We need a cover for the top of a blade's root housing, where a show chain turns round its wheel. It should look like a heavy stepped cowl. It carries no load.

Datum: the blade's root pivot, at the blade's centre height; "ahead" is toward the tip.
- Two side panels stand 21 mm apart, their top edges 20 to 23 mm up. Each has a 3.3 mm hole 14 ahead and 15.5 up, and a slot of the same width 56 ahead and 17 up, both 3 mm deep. One panel is fitted after the cover.
- From 63 mm ahead the panels close in to 14 mm apart, up to 23 mm high.
- Out of the first panel's top, 76 ahead and 11.5 to the side of the centre, the motor's lead rises in a 6 mm ferrule that ends 25 mm up.
- Chain: links 6.8 wide, tooth tips 24.8 up. It comes in from the front and turns back 30 mm ahead of the pivot.
- Behind, a plate 21 to 25 mm up swings to within 6.4 mm ahead of the pivot.

Six a year, indoors.

The second panel closes over this piece, so it needs no screws: two 3 mm pegs on each side drop into the panels' holes and are trapped. They stand out 2.6 mm, short of the 3 mm depth.

PA12, powder-printed and painted, gives the stepped outside and the hollow inside in one piece without supports.

- Between the panels it is 20.8 mm wide, 0.1 clear of each.
- A tunnel 10 mm wide, whose top is 31 mm up, passes the chain, with 1.6 mm beside the links and 6 above the teeth. It leaves a 2 mm roof and is open at the front, where the chain comes in.
- The nose rests no lower than 23.2 mm, above the closed-in panels. It is 14 mm wide, which leaves 1.5 beside the lead's ferrule.
- The rear face stops 7 mm ahead of the pivot, 0.6 from the swinging plate. The pegs have 0.15 of play each way in their holes, which leaves 0.45 with the play taken up. At 6.5 mm ahead the gap would be only 0.1, and the two could touch.
- Below, only 1.6 mm skirts reach down between the panels, to carry the pegs.

The waists, bevels and cross rib on top are for looks.

The model, in build123d:

```python
"""Hood."""

from build123d import *

BAR_REAR = -62
CORE_HALF = 10.5
PEG_D = 3
HOOD_PEGS = [(-14, 15.5), (-56, 17)]
HOOD_REAR, HOOD_NOSE, HOOD_TOP, HOOD_FOOT = -7, -65, 33, 13
TOP_Z = (21, 25)
CUT = Mode.SUBTRACT


def plane(axis, level):
    """A sketch plane across an axis. Its coordinates are (y, z) for X, (x, z) for Y and (x, y) for Z."""
    return {"X": Plane.YZ.offset(level), "Y": Plane.XZ.offset(-level), "Z": Plane.XY.offset(level)}[axis]


def push(axis, sketch, span, mode=Mode.ADD):
    """Extrudes a flat sketch along an axis, from one level to another."""
    way = {"X": (1, 0, 0), "Y": (0, 1, 0), "Z": (0, 0, 1)}[axis]
    extrude(plane(axis, min(span)) * sketch, amount=max(span) - min(span), dir=way, mode=mode)


def outline(points, radius=0):
    with BuildSketch(mode=Mode.PRIVATE) as flat:
        with BuildLine():
            Polyline(*points, close=True)
        make_face()
        if radius:
            fillet(flat.vertices(), radius)
    return flat.sketch


def discs(centres, d):
    with BuildSketch(mode=Mode.PRIVATE) as flat:
        with Locations(*centres):
            Circle(d / 2)
    return flat.sketch


def prism(axis, points, span, mode=Mode.ADD):
    push(axis, outline(points), span, mode)


def rods(axis, centres, d, span, mode=Mode.ADD):
    push(axis, discs(centres, d), span, mode)


def block(x, y, z, mode=Mode.ADD):
    with Locations((min(x), min(y), min(z))):
        Box(abs(x[1] - x[0]), abs(y[1] - y[0]), abs(z[1] - z[0]), align=(Align.MIN,) * 3, mode=mode)


def both(half):
    return -half, half


half, waist, shoulder = CORE_HALF - 0.1, 6.5, 23.2
with BuildPart() as hood:
    prism("X", [(HOOD_REAR, HOOD_FOOT), (HOOD_REAR, 27), (-11, HOOD_TOP), (HOOD_NOSE, HOOD_TOP), (-76, shoulder), (BAR_REAR + 0.5, shoulder), (BAR_REAR + 0.5, HOOD_FOOT)], both(half))
    for side in (-1, 1):
        flank = lambda points: [(side * x, y) for x, y in points]
        prism("Y", flank([(9, HOOD_TOP), (half, shoulder + 2), (half, HOOD_TOP)]), (-76, HOOD_REAR), CUT)
        prism("Z", flank([(waist, HOOD_REAR), (waist, -14), (9, -17), (11, -17), (11, HOOD_REAR)]), (shoulder + 2, HOOD_TOP), CUT)  # rear tongue
        prism("Z", flank([(11, -40), (9, -40), (waist, -44), (waist, -54), (9, -57), (11, -57)]), (shoulder + 2, HOOD_TOP), CUT)  # waist
        prism("Z", flank([(11, -60), (7, -60), (7, -77), (11, -77)]), (shoulder, HOOD_TOP), CUT)  # nose
    block(both(12), (-60, -57), (shoulder, HOOD_TOP - 1))  # cross rib
    prism("X", [(-77, HOOD_FOOT), (-77, HOOD_TOP - 2), (-13, HOOD_TOP - 2), (-9, 26), (-9, HOOD_FOOT)], both(5), CUT)  # tunnel for the teeth
    block(both(half - 1.6), (BAR_REAR, HOOD_REAR), (HOOD_FOOT, TOP_Z[0] + 0.5), CUT)
    for side in (-1, 1):
        rods("X", HOOD_PEGS, PEG_D, (side * half, side * (half + 2.6)))

result = hood.part
```
